- Closes a cable opening in the 3 mm aluminium lid of an outdoor robot when no cable is led through.
- Datum: opening's centre, at the floor of the recess round it (mm).
- Recess: 64.6 diameter, 1 deep.
- Opening: 46 diameter.
- Foam ring: 46 inside, 53.6 outside, 1 thick, in a rebate 0.7 deep; the closed cover must press it flush.
- Screws: four M2 x 4 with countersunk heads of 4.5 diameter, into tapped holes on a 41 square. The holes go through the lid; a nylon patch on each screw locks and seals its thread.
- Equipment is slid about on the lid, so no screw head may stand up.
- Load: a hand's pressure. Rain and sun.
- One per robot, 100 a year.

The cover must lie flat on the recess floor to press the foam by 0.3 mm, or 30%. A plain disc does that, with the metal round the seal as its stop.

At 64 mm it fits the recess with 0.3 of gap all round. The screws stand 29 mm from the centre, outside the seal, and their heads end 0.75 inside the disc's edge, which leaves 0.25 to its chamfer.

The thickness is 1.5 mm. Each countersink takes 1.05 mm of it and leaves 0.45 mm of straight hole, so the heads lie flush and do not pull through. The M2 x 4 screws then reach through the 2 mm of lid left under the recess and end 0.5 mm below it. A 2 mm disc with a square edge would stand 1 mm above the lid and catch equipment that is slid across. This one stands 0.5 mm above it, and the 0.5 mm chamfer on its top edge starts level with the lid, so that equipment rides up over it.

5052-H32 sheet resists weather and is laser cut without a tool. The small holes are drilled and countersunk in a jig, the top edge is chamfered on a lathe, and the disc is painted.

The model, in CadQuery:

```python
"""Port cover."""

import cadquery as cq

PORT_COVER_D = 64
PORT_COVER_T = 1.5
PORT_COVER_BEVEL = 0.5  # starts level with the lid, so that equipment slides over
PORT_SCREWS = 41
PORT_SCREW_SINK = 4.5
CLEAR = {2: 2.4, 2.5: 2.7, 3: 3.4, 4: 4.5, 5: 5.5, 6: 6.6}  # clearance holes


cover = (
    cq.Workplane("XY")
    .circle(PORT_COVER_D / 2)
    .extrude(PORT_COVER_T)
    .faces(">Z")
    .edges()
    .chamfer(PORT_COVER_BEVEL)
    .faces(">Z")
    .workplane(origin=(0, 0, PORT_COVER_T))
    .rarray(PORT_SCREWS, PORT_SCREWS, 2, 2)
    .cskHole(CLEAR[2], PORT_SCREW_SINK, 90)
)

result = cover
```
